Between shoulder and elbow of a robot arm lies a straight link, for which this is the middle piece. At each end it meets a flange with a sleeve 80.85 mm across and 18 mm long; the shoulders behind the sleeves are 277.3 mm apart. A 4 mm pin enters each sleeve from the side, 9 mm from its shoulder, both on one line, and keeps the two joints' axes parallel. The flanges' screw heads leave a circle of 96 mm for everything inside them. Supply wires run through the middle. In a collision the joints pass on up to 182 N m, in bending or twist, and under the working load of 95 N m the piece should bend by less than 0.1 mm. 500 a year, in workshop air.

Stiffness for little weight asks for a large, thin tube. I take 6063-T6, 86 mm outside with a 3 mm wall, cut and turned to 277.3 mm and anodised. It weighs about 0.57 kg, and 86 mm leaves 5 mm all round to the screw heads.

Even if the full 95 N m acted along its whole length, it would bend by 95,000 × 277² / (2 × 69,000 × 674,500) = 0.08 mm.

A drawn bore isn't true enough for a bond, so both ends are bored out to 81 mm over 18 mm. That leaves 0.15 mm on the diameter for epoxy and a wall of 2.5 mm. At 182 N m this thinner wall sees 14 MPa in bending, and the glue about 1 MPa in twist.

The two pin holes, 4.04 mm, are reamed in one line along the tube. They set the flanges' angle while the epoxy cures and back up the bond later.

The model, in OpenSCAD:

```openscad
// Upper tube.

$fn = 180;

UPPER_ARM = 425;
SHOULDER_STEP = 135.85;
port = SHOULDER_STEP - 69;
FIT = 0.04;
UPPER_TUBE_D = 86;
UPPER_TUBE_WALL = 3;
TUBE_FLANGE = 4.5;
TUBE_COLLAR = 2.5;
TUBE_SLEEVE = 18;
TUBE_SKIM = 1;
TUBE_PIN = [4, 6];
eps = 0.3;

TUBE_SEAT = TUBE_FLANGE + TUBE_COLLAR;
TUBE_BORE = UPPER_TUBE_D - 2 * UPPER_TUBE_WALL;
UPPER_TUBE_LENGTH = UPPER_ARM - 2 * (port + TUBE_SEAT);
TUBE_SOCKET = TUBE_BORE + TUBE_SKIM;  // the tubes' ends are machined; a pin through each bonded lap sets the axes parallel and backs up the epoxy
TUBE_PINS = [TUBE_SLEEVE / 2, UPPER_TUBE_LENGTH - TUBE_SLEEVE / 2];

module upper_tube_shape() {
    rotate_extrude()
        polygon([
            [UPPER_TUBE_D / 2, 0],
            [UPPER_TUBE_D / 2, UPPER_TUBE_LENGTH],
            [TUBE_SOCKET / 2, UPPER_TUBE_LENGTH],
            [TUBE_SOCKET / 2, UPPER_TUBE_LENGTH - TUBE_SLEEVE],
            [TUBE_BORE / 2, UPPER_TUBE_LENGTH - TUBE_SLEEVE - 1],
            [TUBE_BORE / 2, TUBE_SLEEVE + 1],
            [TUBE_SOCKET / 2, TUBE_SLEEVE],
            [TUBE_SOCKET / 2, 0]
        ]);
}

module upper_tube_holes() {
    for (z = TUBE_PINS)
        translate([UPPER_TUBE_D / 2 - UPPER_TUBE_WALL, 0, z])
            rotate([0, 90, 0])
                cylinder(d = TUBE_PIN[0] + FIT, h = UPPER_TUBE_WALL + eps);
}

difference() {
    upper_tube_shape();
    upper_tube_holes();
}
```
